- The core of a driven brush on a pool cleaner. It carries soft brush sleeves and a foam ring, stretched over it.
- The sleeves have a 49 mm bore as moulded, and together with the ring they take up 157 mm.
- A drive pulley closes one end and a bearing plug the other. Their flanges stand 158 mm apart.
- Both enter the core with round spigots, 43.6 mm across; the pulley's is 18 mm long, the plug's 16 mm. Each spigot has one key, 7.8 mm wide and 6 mm long, reaching out to 49.4 mm diameter; the two keys are in line.
- Worst torque: 6 N m, if one brush jams and takes the motor's whole peak.
- Always flooded with chlorinated water.
- 24,000 a year.

Standard 50 mm PVC pipe with a 3 mm wall has nearly the right diameters: 50 mm outside stretches a 49 mm sleeve by 2 %, and a 44 mm bore takes the spigots with 0.4 mm of play. It doesn't corrode. So the part is sawn to 158 mm, and no mould is needed.

But 3 mm is the least wall of such pipe. It may be up to 3.5 mm thick, which leaves a bore of 43 mm, 0.6 mm too small for the spigots. So both ends are bored out to 44 mm (+0.2/0), 20 mm deep, before the notches are milled.

The torque enters through a notch at the pulley's end; a second notch at the other end makes the plug turn with the tube. Both are milled with the tube in V-blocks. A notch is 8 mm wide and 10 mm deep with a round end, which leaves 6 mm of straight flank for the key. At 6 N m and a radius of 23.4 mm the key pushes with 256 N on 2.7 × 6 mm, or 16 MPa, which PVC takes. Both notches lie on the same line, so one setting mills them.

CAD program (FreeCAD, mm):

```python
"""Brush tube."""

import FreeCAD as App
import Part
from FreeCAD import Vector

TUBE_D = 50
TUBE_WALL = 3
TUBE_L = 158
KEY_W, KEY_L = 8, 10


def make_brush_tube():
    tube = Part.makeCylinder(TUBE_D / 2, TUBE_L)
    tube = tube.cut(Part.makeCylinder(TUBE_D / 2 - TUBE_WALL, TUBE_L))

    r = KEY_W / 2
    h = KEY_L - r
    slot = Part.Wire([
        Part.LineSegment(Vector(0, r, -h), Vector(0, r, h)).toShape(),
        Part.Arc(Vector(0, r, h), Vector(0, 0, KEY_L), Vector(0, -r, h)).toShape(),
        Part.LineSegment(Vector(0, -r, h), Vector(0, -r, -h)).toShape(),
        Part.Arc(Vector(0, -r, -h), Vector(0, 0, -KEY_L), Vector(0, r, -h)).toShape(),
    ])
    key = Part.Face(slot).extrude(Vector(TUBE_D, 0, 0))
    for z in (0, TUBE_L):
        tube = tube.cut(key.translated(Vector(0, 0, z)))
    return tube


result = make_brush_tube()
Part.show(result)
```
